- Side arm that locks a gripper's tilt; it takes the whole tilting load.
- Datum: middle of a base's top face. The tilt axis runs along x at z = 28.5.
- Base: M4 screws from below at (19, ±13), 4.8 mm long above the face; 2.5 mm dowels at (23.2, ±6.5), 3.5 proud. Its top ends at x = 28.5.
- Tilt disc: 33 mm across, face at x = 26, with a 10 mm recess 2 deep and 4 mm index holes on a 25 mm circle.
- Two lock screws from outside, at y = ±12.5 on the axis' height: 6.7 mm 90° head, M5 × 0.5 to 3 mm deep, then a 4 mm pin, 9 mm in all.
- The gripper's body swings ±90° inside x = 23; from x = 15.5 outward it comes down to z = 5.5, and lower further in.
- A cable in a 4.3 mm soft sleeve enters on the axis.
- Load: 59 N m at the axis, 70 N m at the base. 1,200 a year.

Each lock pin brings 59 N m / 25 mm = 2.4 kN into a thin wall, so the cheek is 7075, 6 mm thick and 34 mm wide. In its own plane that section has 1,156 mm³, and 70 N m gives about 60 MPa.

The M5 × 0.5 thread stops 4 mm deep, and the last 1.8 mm toward the disc is a plain 4 mm hole. There the pin bears on a smooth wall, close to the disc. That short wall carries the highest pressure in the piece and should be tested.

The inner face stands 0.2 mm off the disc so that the body can turn. A 10 mm spigot centres the disc and is bored 4 mm for the cable's sleeve.

The foot reaches inward to x = 15.5 to catch the screws, but is only 5 mm high so that the body swings over it. The sloping gusset ends at 11.5 mm, 0.5 below the disc. It is milled from three sides and anodised.

The model, in CadQuery:

```python
"""Index cheek."""

import math
import cadquery as cq

SLIP = 0.03
RUN = 0.05
LEAD_IN = 0.3
WAIST = 46
TILT_AT = 19
CLAMP_DISC_T = 3.2
INDEX_R = 12.5
INDEX_HOLE_D = 4
INDEX_HEAD_D = 6.7
INDEX_THREAD = 5
INDEX_PITCH = 0.5
INDEX_TAP_DEPTH, INDEX_DRILL_DEPTH = 4, 4.2
CHEEK_SPIGOT_D = 10
CHEEK_SPIGOT_L = 2
CHEEK_T, CHEEK_W, CHEEK_TIP_T, CHEEK_CROWN_FROM = 6, 34, 2.2, 26
CHEEK_X = WAIST / 2 + CLAMP_DISC_T
FOOT_X, FOOT_H, GUSSET_W, GUSSET_TOP, GUSSET_R = 15.5, 5, 2.5, 11.5, 2
FOOT_SCREWS, FOOT_DOWELS, FOOT_DOWEL_D, FOOT_DOWEL_PROUD = [(19, 13), (19, -13)], [(23.2, 6.5), (23.2, -6.5)], 2.5, 3.5
BASE_T = 8.5
BASE_HALF = 28.5
BASE_SLOPE = 30
LEAD_HOLE_D = 4  # the lead enters on the tilt axis
CHANGER_H = 15
BLUE_T = 2
FORK_H = 134
PLATE_T = 14
CUP_H = 19
RIM_H = 8.3
STEP_H = 2.4
HUB_PROUD = 0.3
FLANGE_T = 6.5
FLANGE_BOSS_H = 4
CUP_Z = FORK_H + PLATE_T
RING_Z = CUP_Z + CUP_H
HUB_TOP = STEP_H + RIM_H + HUB_PROUD
FLANGE_Z = RING_Z + HUB_TOP
CHANGER_Z = FLANGE_Z + FLANGE_T + FLANGE_BOSS_H
FACE_Z = CHANGER_Z + CHANGER_H  # the face that carries the base, 10.5 below the cheek's own seat
CHEEK_Z = FACE_Z + BLUE_T + BASE_T
BODY_Z = FACE_Z + 20
TILT_Z = BODY_Z + TILT_AT
CHEEK_AXIS = TILT_Z - CHEEK_Z


def tan(angle):
    return math.tan(math.radians(angle))


def cheek_blank():
    """The cheek on +x; the origin is the middle of the base's top."""
    outside, top = CHEEK_X + CHEEK_T, CHEEK_AXIS + CHEEK_W / 2
    side = (
        cq.Workplane("XZ", origin=(0, CHEEK_W, 0))
        .moveTo(CHEEK_X + CHEEK_TIP_T, top)
        .lineTo(CHEEK_X, top)
        .lineTo(CHEEK_X, GUSSET_TOP)
        .lineTo(CHEEK_X - GUSSET_W, FOOT_H)
        .lineTo(FOOT_X, FOOT_H)
        .lineTo(FOOT_X, 0)
        .lineTo(outside, 0)
        .lineTo(outside, CHEEK_CROWN_FROM)
        .tangentArcPoint((CHEEK_X + CHEEK_TIP_T, top), relative=False)
        .close()
        .extrude(2 * CHEEK_W)
        .edges(cq.selectors.NearestToPointSelector((CHEEK_X - GUSSET_W, 0, FOOT_H)))
        .fillet(GUSSET_R)
    )
    front = (
        cq.Workplane("YZ")
        .moveTo(-CHEEK_W / 2, -CHEEK_W)
        .lineTo(CHEEK_W / 2, -CHEEK_W)
        .lineTo(CHEEK_W / 2, CHEEK_AXIS)
        .threePointArc((0, top), (-CHEEK_W / 2, CHEEK_AXIS))
        .close()
        .extrude(2 * outside)
    )
    cone = (
        cq.Workplane("XZ")
        .polyline([(0, 0), (-BASE_HALF, 0), (-BASE_HALF - top * tan(BASE_SLOPE), top), (0, top)])
        .close()
        .revolve(360, (0, 0), (0, 1))
    )
    underside = cq.Workplane(cq.Plane(origin=(0, 0, 0), xDir=(1, 0, 0), normal=(0, 0, -1)))
    dowel_hole_d = FOOT_DOWEL_D + SLIP
    return (
        side.intersect(front)
        .intersect(cone)
        .copyWorkplane(underside)
        .pushPoints(FOOT_SCREWS)
        .hole(4)
        .copyWorkplane(underside)
        .pushPoints(FOOT_DOWELS)
        .cskHole(dowel_hole_d, dowel_hole_d + 2 * LEAD_IN, 90, FOOT_DOWEL_PROUD + 0.6)
    )


screws = [(INDEX_R, 0), (-INDEX_R, 0)]
outside = cq.Workplane("YZ", origin=(CHEEK_X + CHEEK_T, 0, CHEEK_AXIS))

spigot = (
    cq.Workplane("YZ", origin=(CHEEK_X, 0, CHEEK_AXIS))
    .circle((CHEEK_SPIGOT_D - RUN) / 2)
    .extrude(-CHEEK_SPIGOT_L)
    .faces("<X")
    .edges()
    .chamfer(LEAD_IN)
)

cheek = (
    cheek_blank()
    .union(spigot)
    .copyWorkplane(outside)
    .pushPoints([(0, 0)])
    .cskHole(LEAD_HOLE_D, LEAD_HOLE_D + 2 * LEAD_IN, 90)
    .copyWorkplane(outside)
    .pushPoints(screws)
    .cskHole(INDEX_HOLE_D, INDEX_HEAD_D, 90)
    .copyWorkplane(outside)
    .pushPoints(screws)
    .hole(INDEX_THREAD, INDEX_TAP_DEPTH)
    .copyWorkplane(outside)
    .pushPoints(screws)
    .hole(INDEX_THREAD - INDEX_PITCH, INDEX_DRILL_DEPTH)
)

result = cheek
```
